The top rails of a screwed cabinet frame butt against its uprights with their faces flush. A small joining piece bridges each butt joint from outside.

- Both members have a face 25 wide with 5 mm holes on its middle line, for tapping screws 6.3 with heads 12 across.
- The nearest hole of each member lies 12.5 from the joint, so the two holes are 25 apart.
- Two such joints lie side by side, with their hole lines 25 apart.
- Nothing may project past the frame's edges, which lie 12.5 from the holes.
- A rail with its trim weighs about 3 kg and hangs from a joint at each end: 15 N a joint.
- The frame is painted and stands indoors.
- 4,800 pieces are needed a year.

With only 15 N to carry, the screws set the size of this piece, not strength. It is a flat strip 41 x 16, laser-cut from 2 mm galvanised sheet. It needs no bend, since the two faces are flush, and no paint.

Two holes of 6.6 at 25 centres clear the 6.3 screws, which cut their threads in the frame's 5 mm holes and pull the plate flat across the joint.

The width of 16 carries the 12 mm heads with 2 to spare on each side. It also leaves 9 between the two plates that sit side by side. The ends run 8 past the holes and so stay 4.5 inside the frame's edge. The corners are rounded to 3.

In its own plane the plate sees 15 x 25 = 375 N mm. Through a hole its section modulus is about 79 mm³, so the stress is 5 MPa.

The part in CadQuery (millimetres):

```python
"""Fishplate."""

import cadquery as cq

PLATE = 2
PITCH = 25
FISHPLATE_RIM = 8
FRAME_CLEAR = 6.6  # tapping screw 6.3

result = (
    cq.Workplane("XY", origin=(PITCH / 2, 0, 0))
    .rect(PITCH + 2 * FISHPLATE_RIM, 2 * FISHPLATE_RIM)
    .extrude(PLATE)
    .edges("|Z")
    .fillet(3)
    .faces(">Z")
    .workplane(origin=(0, 0, PLATE))
    .pushPoints([(0, 0), (PITCH, 0)])
    .hole(FRAME_CLEAR)
)
```
